I need the bearing for the rear pivot of a skateboard truck. Everything is measured from the centre of the pivot's ball.

The pivot is an aluminium stem 10.5 mm across with a matching ball end, straight for 5.7 mm above the centre and then swelling on a radius of 8 mm. It sits in an aluminium socket 15 mm across, whose round bottom shares the same centre and whose mouth is 5.5 mm above it. The two metals must not touch.

As the board steers, the stem turns and also tips: just under 10° at the full lean we promise, and about 11° at the very end of its swing. A hard landing presses the ball in with 1,420 N. Grit and water get in, and nothing seals it. Riders replace this part by hand, yet it mustn't drop out when the truck is apart. 100,000 a year.

The cup has to cushion, slide and survive grit without oil, so it is moulded in thermoplastic urethane over a core pin.

The ball leaves a wall of 2.25 mm all round the bottom. A landing presses 1,420 N on 86.6 mm², or 16 MPa. That is high for urethane if it lasts, but a landing is short; wear is to be tested.

Above the ball the bore flares at 10 degrees, so the stem tips freely to about 9 degrees. From there its swelling neck presses into the soft rim, by about 0.1 mm at the promised lean and just under 0.3 mm at the end of the swing. The urethane gives way, and 0.9 mm still parts the two metals. The flare thins the rim to 1.2.

Outside, a 0.6-degree draft helps the cup out of its mould and makes it tighten toward the mouth. A bead 15.4 mm across, 2 mm below the mouth, grips the socket but lets go to a firm pull. The rim stands 0.5 proud.

The model, in CadQuery:

```python
"""Pivot cup. z = 0 is the socket's mouth, 5.5 above the centre of the pivot's ball."""

import math
import cadquery as cq

PIVOT_D, PIVOT_DEPTH = 10.5, 5.5  # the pivot's ball end, and its centre under the socket's mouth
CUP_D, CUP_PROUD = 15, 0.5
CUP_DRAFT, CUP_FLARE = 0.6, 10  # the flared bore lets the stem rock
BEAD_GRIP, BEAD_R, BEAD_DEPTH = 0.4, 0.8, 2  # a bead round the cup is so much wider than the socket


def thimble(d, draft, top):
    """A drafted pin that rises to z = top from a ball end of diameter d at the pivot's centre."""

    def on_ball(degrees):
        a = math.radians(degrees)
        return d / 2 * math.cos(a), d / 2 * math.sin(a) - PIVOT_DEPTH

    tip, touch = (0, -PIVOT_DEPTH - d / 2), on_ball(-draft)
    return (
        cq.Workplane("XZ")
        .moveTo(*tip)
        .lineTo(0, top)
        .lineTo(touch[0] + (top - touch[1]) * math.tan(math.radians(draft)), top)
        .lineTo(*touch)
        .threePointArc(on_ball(-(90 + draft) / 2), tip)
        .close()
        .revolve(360, (0, 0), (0, 1))
    )


bead = cq.Solid.makeTorus((CUP_D + BEAD_GRIP) / 2 - BEAD_R, BEAD_R, cq.Vector(0, 0, -BEAD_DEPTH))

result = (
    thimble(CUP_D, CUP_DRAFT, CUP_PROUD)
    .union(cq.Workplane(obj=bead))
    .cut(thimble(PIVOT_D, CUP_FLARE, 1))
)
```
